We need the frame of a micro linear servo; it joins motor, leadscrew and slider to a 0.6 mm board. Datum: board top at its gear edge, x across, y along the screw, z up.

- Screw axis: x 0, z 3.05. Its 1.6 mm collar ends at y 0.7. A 1 x 3 x 1 mm ball bearing starts at y 20.35, with a 1.9 mm bush behind it.
- Motor: 6 mm can, x -5.42, z 3.05, y 0.5 to 14.5, pinion forward.
- Slider: foot 3.16 wide, body top z 4.3, 1.0 mm fin up to z 6.8. It sweeps y 1.25 to 19.15 and enters from below. A sprung wiper under its foot presses on the board.
- Board holes, 1.0 mm: (3.3, 0.95), (3.3, 20.7), (-8.75, 1.0), (-8.75, 10.7). The one at (3.3, 20.7) is a notch, open to the board's edge. Locating hole 1.0 mm at (2.35, 5.5), slot 1.0 x 1.4 at (2.35, 17.5).
- A 2.0 mm screw head sits at (-10.5, 1.8).

The screw thrusts 3.2 N both ways. Damp air, some dust. 50,000 a year.

One part has to hold both axes, or the gear centres drift. At 50,000 a year that is a PA6 moulding, shaped to open up and down, with side pins only for the screw's bores.

The slider's room is 3.4 mm wide at the board, under a 0.7 mm roof with a 1.2 mm slot. Its end walls leave 0.25 mm beyond the sweep. The front wall has a 1.64 mm bore for the collar.

The bearing drops in from above past a 2.88 mm throat, 0.06 mm tight on each side. Both pocket walls are relieved to 2.4 mm, so thrust goes through the outer ring only.

Two hoops, open underneath, sit 0.04 mm low. Their raised bridges give and press the can onto rails either side of a 3.4 mm gap. A front lip stops the can.

Four bosses, 1.7 mm high, have 0.65 mm pilots for 0.8 mm thread-forming screws. One is cut back to clear the screw head. Two 0.95 mm pegs locate the board.

The part in CadQuery (millimetres):

```python
"""Frame."""

import math
import cadquery as cq

AXIS_H = 3.05  # screw and motor above the board
MOTOR_X = -5.42  # the gears' centre distance
BOARD_X0 = -12
BOARD_X1 = 7
BOARD_L = 24
MOUNT_EDGE_X = 1.5
MOUNT_EDGE_Y = 1.8
MOUNTS = [(x, y) for x in (BOARD_X0 + MOUNT_EDGE_X, BOARD_X1 - MOUNT_EDGE_X) for y in (MOUNT_EDGE_Y, BOARD_L - MOUNT_EDGE_Y)]
DRAFT, CORE_DRAFT = 1, 0.6
TUNNEL_X0, TUNNEL_X1, TUNNEL_Y0, TUNNEL_Y1, TUNNEL_H, TUNNEL_R = -2.35, 2.65, -0.3, 21.95, 5.3, 0.3
ROOM_W, ROOM_Y0, ROOM_Y1, ROOF_T = 3.4, 0.95, 19.45, 0.7
SLOT_W = 1.2
SKIRT_X = 2.95
BOSS_D, BOSS_H, BOSS_EDGE_R, BOSS_BLEND = 2.4, 1.7, 0.1, 0.3
PILOT_D, PILOT_MOUTH_D, PILOT_MOUTH_L = 0.65, 0.9, 0.1
HEAD_ROOM_D = 2.2  # the motor side's front boss gives way to the airframe screw's head
PEG_D, PEG_L, PEGS = 0.95, 0.55, [(2.35, 5.5), (2.35, 17.5)]  # they find the board before the wiper meets it
TUNNEL_BOSSES = [(3.3, 0.95), (3.3, 20.7)]
MOTOR_BOSSES = [(-8.75, 1.0), (-8.75, 10.7)]
BOSSES = TUNNEL_BOSSES + MOTOR_BOSSES
CRADLE_X, CRADLE_Y0, CRADLE_Y1, CRADLE_R = -9, -0.1, 11.8, 0.4
RAIL_H, RAIL_NOTCH, LIP_OPENING = 2.7, 1.0, 4.8
FLOOR_GAP = 3.4  # the cradle is open under the can
HOOP_GRIP = 0.04  # the hoops lie this much too low; their bridges give, and they press the can into the cradle's vee, which sets the mesh
HOOP_Y, HOOP_W, HOOP_T, HOOP_BLEND, HOOP_EDGE_R = (3.4, 9.1), 1.75, 0.5, 0.5, 0.15
BRIDGE_W, BRIDGE_H, BRIDGE_R, BRIDGE_GAP_W, BRIDGE_GAP_H = 2.4, 4.2, 0.6, 1.4, 3.6  # heights above the axis
BRIDGE_LEAN = 8
PAD_X, PAD_W, PAD_Y0, PAD_Y1, PAD_H = -1.8, 0.45, 3.3, 9.8, 0.1  # raised strip that ties the hoops to the roof
PANEL_W, PANEL_L, PANEL_DEEP = 3.6, 2.3, 0.04  # sunk field round the bearing pocket
POCKET_Y, POCKET_MOUTH_W = 20.35, 3.1
POCKET_PLAY, THROAT_W, THROAT_LEAD = 0.02, 2.88, 0.5  # the bearing snaps dry past two lips into a seat of its own size; the walls take the thrust
WALL_RELIEF_D, WALL_HOLE_D = 2.4, 1.7  # both walls touch the outer ring only; the inner one closes in again against dust
PLAIN_BORE_D, BORE_MOUTH, LEAD_IN = 1.64, 0.1, 0.15  # 0.04 over the ground collar
MOTOR_D = 6
MOTOR_L = 14
MOTOR_Y = 0.5
BEARING_D = 3
BEARING_W = 1


def span(x0, x1, y0, y1, radius=0):
    """A rectangle by its sides."""
    outline = cq.Sketch().push([((x0 + x1) / 2, (y0 + y1) / 2)]).rect(x1 - x0, y1 - y0).reset()
    if radius:
        outline = outline.vertices().fillet(radius).reset()
    return outline


def across(y):
    """The plane across the screw at y: its x and y are the product's x and z, its normal points to the gears."""
    return cq.Workplane("XZ", origin=(0, y, 0))


def cones(points, bottom_r, top_r, height, z=0):
    """Upright cones that stand at the points."""
    cone = cq.Solid.makeCone(bottom_r, top_r, height)
    return cq.Workplane(origin=(0, 0, z)).pushPoints(points).eachpoint(lambda loc: cone.moved(loc), True)


def tunnel_room():
    """The slider's room and its slot, open to the board."""
    beside_slot = (SLOT_W + ROOM_W) / 2
    roof = (
        cq.Workplane(origin=(0, 0, TUNNEL_H - ROOF_T))
        .pushPoints([(-beside_slot, 0), (beside_slot, 0)])
        .rect(ROOM_W, 3 * ROOM_Y1)
        .extrude(2 * ROOF_T)
    )
    return (
        cq.Workplane()
        .placeSketch(span(-ROOM_W / 2, ROOM_W / 2, ROOM_Y0, ROOM_Y1))
        .extrude(TUNNEL_H, taper=CORE_DRAFT)
        .cut(roof)
        .edges("|Y")
        .filter(lambda e: e.Center().z > 1 and abs(e.Center().x) > SLOT_W)
        .fillet(TUNNEL_R)
    )


def hoop_band(y):
    """The drafted slice of the frame in which one hoop stands."""
    height = 2 * TUNNEL_H
    foot = HOOP_W / 2
    top = foot - height * math.tan(math.radians(DRAFT))
    return (
        cq.Workplane("YZ", origin=(BOARD_X0, 0, 0))
        .polyline([(y - foot, 0), (y + foot, 0), (y + top, height), (y - top, height)])
        .close()
        .extrude(-2 * BOARD_X0)
    )


def bridge_gap(y):
    """The room under a hoop's bridge, from the motor's axis up."""
    return (
        across(y + HOOP_W)
        .center(MOTOR_X, AXIS_H + BRIDGE_GAP_H / 2)
        .rect(BRIDGE_GAP_W, BRIDGE_GAP_H)
        .extrude(2 * HOOP_W)
        .faces(">Z")
        .edges("|Y")
        .fillet(BRIDGE_R / 3)
    )


def hoop_window(y):
    """What lies under a hoop: open to the board, so that the hoop needs no side core."""
    middle = AXIS_H - HOOP_GRIP
    radius = MOTOR_D / 2
    foot = radius + middle * math.tan(math.radians(CORE_DRAFT))
    return (
        across(y + HOOP_W)
        .center(MOTOR_X, 0)
        .moveTo(-foot, 0)
        .lineTo(foot, 0)
        .lineTo(radius, middle)
        .threePointArc((0, middle + radius), (-radius, middle))
        .close()
        .extrude(2 * HOOP_W)
        .union(bridge_gap(y))
        .intersect(hoop_band(y))
    )


def hoop(y):
    """One hoop with its raised bridge, before the window is cut."""
    outer = MOTOR_D / 2 + HOOP_T
    foot = BRIDGE_W / 2 + BRIDGE_H * math.tan(math.radians(BRIDGE_LEAN))
    on_ring = lambda p: abs(math.hypot(p.x - MOTOR_X, p.z - AXIS_H) - outer) < 1e-4
    bridge = (
        across(y + HOOP_W)
        .center(MOTOR_X, AXIS_H)
        .polyline([(-foot, 0), (foot, 0), (BRIDGE_W / 2, BRIDGE_H), (-BRIDGE_W / 2, BRIDGE_H)])
        .close()
        .extrude(2 * HOOP_W)
        .faces(">Z")
        .edges("|Y")
        .fillet(BRIDGE_R)
    )
    arch = (
        across(y + HOOP_W)
        .center(MOTOR_X, AXIS_H)
        .moveTo(outer, 0)
        .threePointArc((0, outer), (-outer, 0))
        .close()
        .extrude(2 * HOOP_W)
    )
    base = (
        across(y + HOOP_W)
        .polyline([(CRADLE_X, 0), (-SLOT_W, 0), (-SLOT_W, TUNNEL_H), (MOTOR_X, TUNNEL_H), (MOTOR_X, AXIS_H), (MOTOR_X - outer, AXIS_H)])
        .close()
        .extrude(2 * HOOP_W)
    )
    return (
        arch.union(bridge)
        .union(base)
        .edges("|Y")
        .filter(lambda e: on_ring(e.Center()) and e.Center().z > RAIL_H + 1)
        .fillet(HOOP_BLEND)
        .intersect(hoop_band(y))
        .faces("<Y or >Y")
        .edges()
        .filter(lambda e: e.Center().z > 0.1 and e.Center().x < -SLOT_W - 0.1)
        .fillet(HOOP_EDGE_R)
    )


def motor_cradle():
    """Two rails that the can lies between, and a lip at the front that it stops against."""
    cradle = (
        cq.Workplane()
        .placeSketch(span(CRADLE_X, 0, CRADLE_Y0, CRADLE_Y1, CRADLE_R))
        .extrude(RAIL_H, taper=DRAFT)
    )
    can = across(MOTOR_Y).center(MOTOR_X, AXIS_H).circle(MOTOR_D / 2).extrude(-CRADLE_Y1)
    floor = across(MOTOR_Y).center(MOTOR_X, AXIS_H).rect(FLOOR_GAP, 2 * AXIS_H).extrude(-CRADLE_Y1)
    inner_rail = across(MOTOR_Y).placeSketch(span(MOTOR_X, 0, BOSS_H, TUNNEL_H)).extrude(-CRADLE_Y1)
    lip = across(MOTOR_Y).center(MOTOR_X, AXIS_H).circle(LIP_OPENING / 2).extrude(MOTOR_Y - CRADLE_Y0)
    notches = (  # the outer rail gives way over the two screws
        cq.Workplane(origin=(0, 0, BOSS_H))
        .placeSketch(
            span(BOARD_X0, MOTOR_X, MOTOR_Y, MOTOR_Y + RAIL_NOTCH),
            span(BOARD_X0, MOTOR_X, HOOP_Y[1], CRADLE_Y1),
        )
        .extrude(RAIL_H)
    )
    return cradle.cut(can).cut(floor).cut(inner_rail).cut(lip).cut(notches)


def wall_bores():
    """The plain bore in the front wall, and the stepped hole through both walls of the bearing pocket."""
    mouth, bore = PLAIN_BORE_D / 2 + 2 * BORE_MOUTH, PLAIN_BORE_D / 2
    front = (
        cq.Workplane(origin=(0, 0, AXIS_H))
        .polyline([
            (0, TUNNEL_Y0 - BORE_MOUTH),
            (mouth, TUNNEL_Y0 - BORE_MOUTH),
            (bore, TUNNEL_Y0 + BORE_MOUTH),
            (bore, ROOM_Y0 + LEAD_IN),
            (0, ROOM_Y0 + LEAD_IN),
        ])
        .close()
        .revolve(360, (0, 0, 0), (0, 1, 0))
    )
    rear = (
        cq.Workplane(origin=(0, 0, AXIS_H))
        .polyline([
            (0, ROOM_Y1 - LEAD_IN),
            (WALL_HOLE_D / 2, ROOM_Y1 - LEAD_IN),
            (WALL_HOLE_D / 2, POCKET_Y - LEAD_IN),
            (WALL_RELIEF_D / 2, POCKET_Y - LEAD_IN),
            (WALL_RELIEF_D / 2, TUNNEL_Y1),
            (0, TUNNEL_Y1),
        ])
        .close()
        .revolve(360, (0, 0, 0), (0, 1, 0))
    )
    return front, rear


def bearing_pocket():
    """A round seat under two lips, and the way down to it. The lips are bumped off the mould's blade."""
    lip = math.sqrt(BEARING_D ** 2 - THROAT_W ** 2) / 2
    width = BEARING_W + POCKET_PLAY
    return (
        across(POCKET_Y + BEARING_W / 2 + width / 2)
        .center(0, AXIS_H)
        .moveTo(THROAT_W / 2, lip)
        .lineTo(BEARING_D / 2, lip + THROAT_LEAD)
        .lineTo(POCKET_MOUTH_W / 2, TUNNEL_H - AXIS_H)
        .lineTo(-POCKET_MOUTH_W / 2, TUNNEL_H - AXIS_H)
        .lineTo(-BEARING_D / 2, lip + THROAT_LEAD)
        .lineTo(-THROAT_W / 2, lip)
        .threePointArc((0, -BEARING_D / 2), (THROAT_W / 2, lip))
        .close()
        .extrude(width)
    )


def cored_holes():
    """The screws' pilots with their lead-ins, and a hollow that keeps the wall even under the bearing."""
    return (
        cq.Workplane()
        .placeSketch(span(-ROOM_W / 2, ROOM_W / 2, ROOM_Y1 + ROOF_T, TUNNEL_Y1 - ROOF_T, TUNNEL_R))
        .extrude(AXIS_H - BEARING_D / 2 - ROOF_T, taper=DRAFT)
        .union(cones(BOSSES, PILOT_D / 2, PILOT_D / 2 - BOSS_H * math.tan(math.radians(DRAFT)), BOSS_H))
        .union(cones(BOSSES, PILOT_MOUTH_D / 2, PILOT_D / 2 - (PILOT_MOUTH_D - PILOT_D) / 2, 2 * PILOT_MOUTH_L))
    )


def skirt():
    """The skirt along the tunnel, blended into a screw boss at each end."""
    (x, front), (_, rear) = TUNNEL_BOSSES
    r = BOSS_D / 2
    return (
        cq.Workplane()
        .moveTo(0, front - r)
        .lineTo(x, front - r)
        .threePointArc((x + r, front), (x, front + r))
        .lineTo(SKIRT_X + BOSS_BLEND, front + r)
        .tangentArcPoint((SKIRT_X, front + r + BOSS_BLEND), relative=False)
        .lineTo(SKIRT_X, rear - r - BOSS_BLEND)
        .tangentArcPoint((SKIRT_X + BOSS_BLEND, rear - r), relative=False)
        .lineTo(x, rear - r)
        .threePointArc((x + r, rear), (x, rear + r))
        .lineTo(0, rear + r)
        .close()
        .extrude(BOSS_H, taper=DRAFT)
        .faces(">Z")
        .edges()
        .filter(lambda e: e.Center().x > 0.1)
        .fillet(BOSS_EDGE_R)
    )


# tunnel
frame = (
    cq.Workplane()
    .placeSketch(span(TUNNEL_X0, TUNNEL_X1, TUNNEL_Y0, TUNNEL_Y1))
    .extrude(TUNNEL_H, taper=DRAFT)
    .edges()
    .filter(lambda e: e.Center().z > 1)
    .fillet(TUNNEL_R)
)
panel = cq.Workplane(
    origin=(0, TUNNEL_Y1 - TUNNEL_R - PANEL_L / 2 - LEAD_IN, TUNNEL_H - PANEL_DEEP)
).box(PANEL_W, PANEL_L, PANEL_DEEP, centered=(True, True, False))
frame = frame.cut(panel)
# skirt and screw bosses
boss_draft = BOSS_H * math.tan(math.radians(DRAFT))
frame = (
    frame.union(skirt())
    .union(cones(MOTOR_BOSSES, BOSS_D / 2, BOSS_D / 2 - boss_draft, BOSS_H))
    .cut(cones(MOUNTS[:1], HEAD_ROOM_D / 2, HEAD_ROOM_D / 2 + boss_draft, BOSS_H))
)
# motor cradle and hoops
motor = across(MOTOR_Y).center(MOTOR_X, AXIS_H).circle(MOTOR_D / 2).extrude(-MOTOR_L)
frame = frame.union(motor_cradle()).cut(motor)
for y in HOOP_Y:
    frame = frame.union(hoop(y)).cut(hoop_window(y))
pad = (
    cq.Workplane(origin=(0, 0, TUNNEL_H + PAD_H))
    .placeSketch(span(PAD_X - PAD_W, PAD_X, PAD_Y0, PAD_Y1))
    .extrude(-PAD_H - 2 * TUNNEL_R)
)
frame = frame.union(pad)
# slider room, bearing pocket, bores and pilots
frame = frame.cut(tunnel_room()).cut(bearing_pocket())
for bore in wall_bores():
    frame = frame.cut(bore)
frame = frame.cut(cored_holes())
# locating pegs
frame = (
    frame.union(cones(PEGS, PEG_D / 2 - PEG_L * math.tan(math.radians(DRAFT)), PEG_D / 2, PEG_L, z=-PEG_L))
    .faces("<Z")
    .edges()
    .chamfer(LEAD_IN)
)

result = frame
```
